The equipment board of a drone is a 326 mm disc that rests on two beams and is screwed down near its edge. On each side one part under that edge takes the screws and links three upright ribs with the beams.

- Datum: hull axis; angles from the sideways arm; heights from the arms' plane.
- Board's underside: 28 mm down. Tops of ribs and beams: about 30 mm down.
- Ribs: at -60, 0 and 60 degrees, 1.5 mm thick, each with a tab 4 mm long at radius 156 mm. Their radial position may vary by 2 mm.
- Beams: 6.35 mm thick, 70 mm to either side of the datum line, parallel to it.
- Screws: four M3 from above at radius 156 mm, at 20 and 56 degrees to both sides. There is no access from below once it is fitted.
- It carries the board's edge with a light autopilot; the batteries' weight goes into the beams.
- It must pass a 366 mm hatch.
- Needed: 600 a year.

Everything it joins lies on or crosses a circle of 156 mm radius, so the part is a band along that circle, 14 mm wide. It spans 128 degrees: the outer ribs stand at 60, and the last 4 degrees leave about 10 mm of material beyond their slots.

The gap between beams and board sets the thickness at 2 mm. I rout it from phenolic laminate, which is light and glues well to ribs of the same sheet.

The rib slots are 1.8 mm wide, for 1.5 mm ribs with glue on both faces, and 9.5 mm long, so a rib may stand where the shell puts it. Nobody can hold a nut below, so four 4.2 mm holes take press-in M3 nuts before the arc goes in.

The model, in CadQuery:

```python
"""Support arc. Its underside is z = 0, 30 mm below the arms' plane; x points along the sideways arm, from the hull's axis."""

import math
import cadquery as cq


def sin(degrees):
    return math.sin(math.radians(degrees))


def cos(degrees):
    return math.cos(math.radians(degrees))


CORNERS = [(sx, sy) for sx in (-1, 1) for sy in (-1, 1)]
ARMS = 6
GLUE_LINE = 0.15
BOARD_T, THIN_T, ROUTED_R = 2, 1.5, 2  # laminate sheets, and the corners that the router leaves in them
ARC_R = 156
ARC_W = 14
ARC_SPAN = 128
ARC_SLOT_L = 9.5
ARC_NUT_ANGLES = (20, 56)
RIB_SLOT_W = THIN_T + 2 * GLUE_LINE
BOARD_SCREWS = [(sx * ARC_R * cos(a), sy * ARC_R * sin(a)) for sx, sy in CORNERS for a in ARC_NUT_ANGLES]  # all eight, for the arcs on both sides
CLINCH_HOLE = 4.2

outer = ARC_R + ARC_W / 2
inner = ARC_R - ARC_W / 2
end_x, end_y = cos(ARC_SPAN / 2), sin(ARC_SPAN / 2)

arc = (
    cq.Workplane("XY")
    .moveTo(inner * end_x, -inner * end_y)
    .lineTo(outer * end_x, -outer * end_y)
    .threePointArc((outer, 0), (outer * end_x, outer * end_y))
    .lineTo(inner * end_x, inner * end_y)
    .threePointArc((inner, 0), (inner * end_x, -inner * end_y))
    .close()
    .extrude(BOARD_T)
    .edges("|Z")
    .fillet(ROUTED_R)
)

# for the ribs' tabs
arc = (
    arc.polarArray(ARC_R, -360 / ARMS, 360 / ARMS, 3, fill=False)
    .slot2D(ARC_SLOT_L, RIB_SLOT_W)
    .cutBlind(BOARD_T)
)

arc = (
    arc.pushPoints([(x, y) for x, y in BOARD_SCREWS if x > 0])
    .circle(CLINCH_HOLE / 2)
    .cutBlind(BOARD_T)
)

result = arc
```
